Two swinging blades cut a 540 mm swath under a slope mower. They must fold back when they strike something, and lift the grass so that it is cut upright.

Datum: the blade's pivot, 160 mm from the cutter's axis, at the carrier's underside.
- Pivot: a 16 mm shoulder with 4.5 mm between the carrier and the bolt's head.
- 3,000 rpm, clockwise seen from above.
- Housing wall: 278 mm from the cutter's axis.
- Room: 26 mm upward outside the carrier. The housing's skids end 13 mm below the datum.
- Sand, stones and wet grass. Crews resharpen blades or change them in the field.
- 1,000 a year.

The blade's own weight sets the load. About 0.20 kg at 216 mm radius and 314 rad/s pulls with 4.3 kN. Across the eye, (40 − 16.4) × 4 mm carries it at 46 MPa, so the steel is chosen for wear and shock: 42CrMo4, hardened to 45 HRC, which a file or grinder still sharpens.

The 4 mm thickness leaves 0.5 mm of play under the bolt's head, so the blade swings freely. Its leading corner ends exactly on the 270 mm radius. The edge is 70 mm long with a 25 degree bevel, and a 0.5 mm land keeps it from chipping.

Behind the edge a wing, 56 mm long, is bent up 30 degrees to draw the grass upright. It is folded over an 8 mm radius before hardening and stops short of the tip, so its corner lies inside the cutting circle. The bevel is ground after hardening, and the blade is then blackened.

The eye lies 10 mm off the blade's middle line, toward the wing, because of the wing's weight. With the eye on the middle line, the centre of mass would be 8.3 mm behind it and 56.5 mm out, and at speed the blade would run atan(8.3 / 56.5) = 8.4 degrees ahead of the radius. The edge's corner would then cut at 267 mm, a swath of 534 mm and not 540, and the wing's corner would run outside it at 271.5 mm, 6.5 mm from the wall. The round end moves with the eye and takes the centre of mass along, so the shift is 10 mm and not 8.3; the tip is 1.1 mm shorter to suit. The centre of mass is now 56 mm out and within 0.1 mm of the eye's line: the blade runs straight, with its edge's corner at 270 mm and the wing's at 267 mm, 11 mm from the wall. As a struck blade folds back, the edge's corner swings out to 160 + 113.3 = 273.3 mm and clears the wall by 4.7 mm.

The pull now runs 6.5 mm off the middle of the 33 mm neck. That makes at most 4,300 / 132 + 4,300 × 6.5 / 726 = 71 MPa there, still little for this steel.

CAD program (CadQuery, mm):

```python
"""Blade. The origin is on the pivot's axis at the blade's underside, 4.25 mm below the brief's datum with the play shared evenly; x points to the tip and z up."""

from math import cos, radians, sin, tan
import cadquery as cq

CUT_D, BLADE_PIVOT_R, BLADE_W, BLADE_T, BLADE_EDGE_L, BEVEL, BLADE_LAND = 540, 160, 50, 4, 70, 25, 0.5
BLADE_REACH, BLADE_EYE = CUT_D / 2 - BLADE_PIVOT_R, 16
EYE_SHIFT = 10  # from the blade's middle line toward the wing, so that the eye is in line with the centre of mass
WING_XS = (48, 104)
WING_L = 23
WING_ANGLE = 30
WING_R = 8


def polar(r, angle, centre=(0, 0)):
    return centre[0] + r * cos(radians(angle)), centre[1] + r * sin(radians(angle))


def folded_wing():
    """The wing, a sheet folded up by WING_ANGLE with an inside radius of WING_R."""
    fold = (BLADE_W / 2 + 2, 0)
    outside_r = WING_R + BLADE_T
    centre = (fold[0] - outside_r * tan(radians(WING_ANGLE / 2)), outside_r)
    end = polar(WING_L, WING_ANGLE, fold)
    return (
        cq.Workplane("YZ", origin=(WING_XS[0], 0, 0))
        .moveTo(0, 0)
        .lineTo(centre[0], 0)
        .threePointArc(polar(outside_r, WING_ANGLE / 2 - 90, centre), polar(outside_r, WING_ANGLE - 90, centre))
        .lineTo(*end)
        .lineTo(*polar(BLADE_T, WING_ANGLE + 90, end))
        .lineTo(*polar(WING_R, WING_ANGLE - 90, centre))
        .threePointArc(polar(WING_R, WING_ANGLE / 2 - 90, centre), (centre[0], BLADE_T))
        .lineTo(0, BLADE_T)
        .close()
        .extrude(WING_XS[1] - WING_XS[0])
    )


def blade_blank():
    """Drawn about the blade's middle line, with the eye off it."""
    tip = (CUT_D ** 2 / 4 - (BLADE_W / 2 + EYE_SHIFT) ** 2) ** 0.5 - BLADE_PIVOT_R
    return (
        cq.Workplane("XY")
        .polyline([
            (0, EYE_SHIFT + 5 - BLADE_W / 2),
            (tip - BLADE_EDGE_L - 8, 12 - BLADE_W / 2),
            (tip - BLADE_EDGE_L, -BLADE_W / 2),
            (tip, -BLADE_W / 2),
            (tip, BLADE_W / 2 - 5),
            (tip - BLADE_EDGE_L - 8, BLADE_W / 2 - 5),
            (0, EYE_SHIFT + BLADE_W / 2 - 5),
        ])
        .close()
        .extrude(BLADE_T)
        .union(cq.Workplane("XY").center(0, EYE_SHIFT).circle(BLADE_W / 2 - 5).extrude(BLADE_T))
        .cut(cq.Workplane("XY").center(0, EYE_SHIFT).circle((BLADE_EYE + 0.4) / 2).extrude(BLADE_T))
        .union(folded_wing())
    )


bevel = (
    cq.Workplane("YZ", origin=(15, 0, 0))
    .polyline([
        (-BLADE_W / 2, BLADE_LAND),
        (-BLADE_W / 2 + BLADE_T / tan(radians(BEVEL)), BLADE_T + BLADE_LAND),
        (-BLADE_W / 2, BLADE_T + BLADE_LAND),
    ])
    .close()
    .extrude(BLADE_REACH)
)

blade = blade_blank().cut(bevel)

result = blade.translate((0, -EYE_SHIFT, 0))  # the eye comes to the origin
```
